The back of a mechanical hand needs a cover over its frame, screws and button board. It is knocked now and then but carries no working load. 1,000 a year, indoors.

Axes: x toward the thumb, y out of the palm, z from the wrist.
- It meets the palm's cover at y 0, where the hand is 98 mm across at its widest.
- Wrist tongue: face at y −14, M3 threads at x ±13, z 7.
- Frame: back face at y −7.5. Screws of 2 mm for plastics come through it at x −25 and 0, z 74, and stand out 6 mm.
- An oval light ring, 26 × 13 mm, shows through at z 18. Its inner flange, 28.2 × 15.2 mm, is bonded against a seat at y −20.4.
- Knuckle axes at x 37.5, 12.5, −12.5 and −37.5; z 129, 134, 129 and 119. They lie along x at y 0. The fingers are 14 mm wide, reach 7 mm behind their axes and must turn freely.

A curved cover with bosses, a window and wells, at this volume, suits injection moulding. PC-ABS takes knocks, and the wall is 1.6 mm, or about 2.1 mm under the raised field.

At the wrist, two screw wells reach down to the tongue and end in 2 mm floors, so the heads lie below the surface. Further up, two bosses stand on the frame, each with a 1.8 mm hole, 8 mm deep, for the 6 mm of screw. They are screwed from the palm side, so no heads show on the back there.

The front edge ends 8 mm behind each knuckle axis, and U-shaped gaps separate the four hoods. The light ring's window has at least 0.1 mm of play all round, with a flat land round it inside, 28.8 × 15.8 mm, for the bonded flange. A field 76 mm wide is raised by about 0.6 mm on the back.

The part in build123d (millimetres):

```python
"""Back shell."""

import math
from functools import cache
from build123d import *

DRAFT = 2
CLEAR = {2: 2.4, 2.5: 2.9, 3: 3.4, 4: 4.5, 5: 5.5, 6: 6.6, 8: 9}


def polar(r, angle):
    return r * math.cos(math.radians(angle)), r * math.sin(math.radians(angle))


SHORT_POST = 5
TONGUE = (-14, 22)
PALM_ROWS = [(0, 31, -21, 23, 3), (4, 37, -22, 24, 3.2), (12, 43, -22.5, 25, 3.5), (26, 47.5, -22, 25, 4),
             (50, 49, -20.5, 24, 4.5), (80, 48.5, -18, 22.5, 5), (105, 47.5, -15.5, 20.5, 5), (132, 46.5, -12, 18, 5)]
SHELL = 1.6
FINGER_PITCH = 25
FINGERS = {"index": (1.5, 129, 25, 61), "middle": (0.5, 134, 31, 61), "ring": (-0.5, 129, 31, 51), "little": (-1.5, 119, 25, 42)}
WEBS = {1: 107, 0: 107, -1: 101}  # place across, and root of each gap between the fingers
WEB_LEVELS = [(-19, 11), (-12, 6.6), (-6, 4.7), (0, 4), (9, 4.3), (14, 5.1), (23, 8.2)]  # y, half width of a gap
HOOD_GAP, PALM_GAP = 8, 14  # from each knuckle back to the two shells
SWING_AXIS = (25, 12)
THUMB_RECESS = (12, 57)
BACK_SCREWS, BACK_PANEL = [(-13, 7), (13, 7)], (76, 28, 16, 0.7)  # the raised panel's width, start, corner radius and shift outward
LIGHT_RING = (26, 13)
LIGHT_AT = (-20.4, 18)
LIGHT_FLANGE = (1.1, 1)
FRAME_FACE = -3.5
FRAME_SHEET = 4
THUMB_LEAD_HEIGHT = 28
BACK_BOSSES, PALM_POSTS = [(-25, 74), (0, 74)], [(-25, 90), (0, 90), (-22, 14)]
UP, DOWN = (Align.CENTER, Align.CENTER, Align.MIN), (Align.CENTER, Align.CENTER, Align.MAX)
CUT = Mode.SUBTRACT
LEAN = math.tan(math.radians(DRAFT))


def half_section(profile):
    """The sketch that is revolved about z."""
    with BuildSketch(Plane.XZ) as sketch:
        with BuildLine():
            Polyline(*profile, close=True)
        make_face()
    return sketch.sketch


def turned(profile):
    with BuildPart() as body:
        revolve(half_section(profile), Axis.Z)
    return body.part


def section(z, half, y0, y1, fullness, mid=None):
    """A rounded outline across z, widest at mid: fullness 2 is an ellipse, 5 nearly square."""
    mid, points = (y0 + y1) / 2 if mid is None else mid, []
    for k in range(32):
        c, s = polar(1, 360 * k / 32 - 90)
        reach = (abs(c) ** fullness + abs(s) ** fullness) ** (-1 / fullness)
        points.append(Vector(half * c * reach, mid + s * reach * (y1 - mid if s > 0 else mid - y0), z))
    return Wire([Edge.make_spline(points, periodic=True, parameters=list(range(33)))])


def lofted(rows, wall=0, mid=None):
    """A smooth body through rows, or with wall the room inside it."""
    return Solid.make_loft([section(z, half - wall, y0 + wall, y1 - wall, n, mid) for z, half, y0, y1, n in rows])


def u_outline(r, length, spread=0):
    """Half a circle about the origin, whose sides run on along +x."""
    a, b = Vector(*polar(r, 90 + spread)), Vector(*polar(r, -90 - spread))
    c, d = b + Vector(*polar(length, -spread)), a + Vector(*polar(length, spread))
    return Wire([Edge.make_three_point_arc(a, (-r, 0, 0), b), Edge.make_line(b, c), Edge.make_line(c, d), Edge.make_line(d, a)])


def notch(r, z0, z1, length=14, spread=0, lean=LEAN):
    """A drafted pocket round a screw, open toward +x; r is its radius at z = 0."""
    return Solid.make_loft([Pos(0, 0, z) * u_outline(r + lean * z, length, spread) for z in (z0, z1)], ruled=True)


def facing(origin, way, x_dir=None):
    """A place whose z points the given way."""
    return Plane(origin, x_dir, way).location


def palmward(x, y, z, side=1):
    """A place in the hand whose z points out of the palm (1) or out of the back (-1)."""
    return facing((x, y, z), (0, side, 0), (1, 0, 0))


def rod(d, z0, z1, d1=None):
    """A plain or tapered cylinder on z."""
    return turned([(0, z0), (d / 2, z0), ((d1 or d) / 2, z1), (0, z1)])


def back_panel():
    """The raised field on the back of the hand, which runs out over the knuckles."""
    width, start, corner, height = BACK_PANEL
    with BuildPart() as panel:
        for y, grow in ((-5, 2), (-25, 0)):
            with BuildSketch(Plane(palmward(0, y, start + 100, -1))):
                RectangleRounded(width + grow, 200 + grow, corner + grow / 2)
        loft()
        add(Pos(0, -height, -1) * lofted(PALM_ROWS, mid=2), mode=Mode.INTERSECT)
    return panel.part


def oval(grow, z0, z1, taper=1):
    """A drafted body whose outline lies by grow outside the light ring's."""
    sizes = lambda z: (size + 2 * (grow - taper * LEAN * z) for size in LIGHT_RING)
    with BuildPart() as body:
        for z in (z0, z1):
            with BuildSketch(Plane.XY.offset(z)):
                SlotOverall(*sizes(z))
        loft(ruled=True)
    return body.part


@cache
def shell_body(side, wall=0):
    """The back (-1) or the palm (1) of the hand with the webs between its knuckles; with wall, the room inside."""
    levels = [(y or -side * (0.5 + wall), r + wall) for y, r in WEB_LEVELS if y * side >= 0]
    with BuildPart() as body:
        add(Pos(0, 0, wall) * lofted(PALM_ROWS, wall, mid=-2 * side))
        if wall:  # open at the wrist
            extrude(body.faces().sort_by(Axis.Z)[0], 2 * wall)
        elif side < 0:
            add(back_panel())
        split(bisect_by=Plane.ZX.offset(-side * wall / 2), keep=Keep.TOP if side > 0 else Keep.BOTTOM)
        for place, root in WEBS.items():
            planes = [(Plane((place * FINGER_PITCH, y, root + min(r for _, r in WEB_LEVELS)), (0, 0, 1), (0, 1, 0)), r) for y, r in levels]
            add(Solid.make_loft([plane * u_outline(r, 40) for plane, r in planes]), mode=CUT)
    return body.part


def hollowed(outside, room):
    with BuildPart() as piece:
        add(outside)
        add(room, mode=CUT)
    return piece.part


FRAME_BACK = FRAME_FACE - FRAME_SHEET
KNUCKLES = {name: Pos(place * FINGER_PITCH, 0, knuckle) for name, (place, knuckle, _, _) in FINGERS.items()}
LIGHT_SEAT = palmward(0, *LIGHT_AT, -1)
POST_TOP = FRAME_FACE + SHORT_POST


@cache
def shell_forms(side):
    """The outside of the back (-1) or palm (1) shell with its screw wells, and the room inside with the bosses."""
    wells, floor = (PALM_POSTS, POST_TOP) if side > 0 else (BACK_SCREWS, TONGUE[0])
    forms = []
    for wall in (0, SHELL):
        with BuildPart() as form:
            add(shell_body(side, wall))
            with Locations([palmward(x, floor, z, side) for x, z in wells]):
                if wall:
                    add(rod(6.4 + 2 * wall, 0, 30, 7.6 + 2 * wall), mode=CUT)
                else:
                    add([rod(6.4, 2, 30, 7.6), rod(CLEAR[3], 0, 3)], mode=CUT)
            if side > 0:  # the thumb swings in this corner
                for y in (-2, 30):
                    with BuildSketch(Plane(palmward(THUMB_RECESS[0] + 40, y, THUMB_RECESS[1] - 40))):
                        RectangleRounded(80 + 2 * (wall + y * LEAN / 2), 80 + 2 * (wall + y * LEAN / 2), 4 + wall)
                loft(mode=CUT)
                if wall:  # gaps for the swing shaft and the thumb's lead
                    add(facing((*SWING_AXIS, THUMB_RECESS[1]), (0, 0, 1), (0, -1, 0)) * notch(3, -1, 3, 16, DRAFT, 0))
                    add(facing((THUMB_RECESS[0], 8, THUMB_LEAD_HEIGHT), (-1, 0, 0), (0, -1, 0)) * notch(3, -1, 3, 12, DRAFT, 0))
            elif wall:
                with Locations([palmward(x, FRAME_BACK, z, side) for x, z in BACK_BOSSES]):
                    add(turned([(0.9, 0), (2.3, 0), (2.6, 16), (0, 16), (0, 8), (0.8, 8)]), mode=CUT)
            if not wall:  # the ends: at the wrist and behind each knuckle
                with Locations(Rot(side, 0, 0)):
                    Box(100, 80, 10, align=DOWN, mode=CUT)
                for k in KNUCKLES.values():
                    with Locations(k * Location((0, 0, -PALM_GAP if side > 0 else -HOOD_GAP), (-3 * side, 0, 0))):
                        Box(FINGER_PITCH, 60, 40, align=UP, mode=CUT)
            if side < 0:  # the light ring's seat inside, and its window
                add(LIGHT_SEAT * (oval(LIGHT_FLANGE[0] + 0.3, 0, 4, -1) if wall else oval(0.1, -1, 4, -1)), mode=CUT)
        forms.append(form.part)
    return forms


result = hollowed(*shell_forms(-1))
```
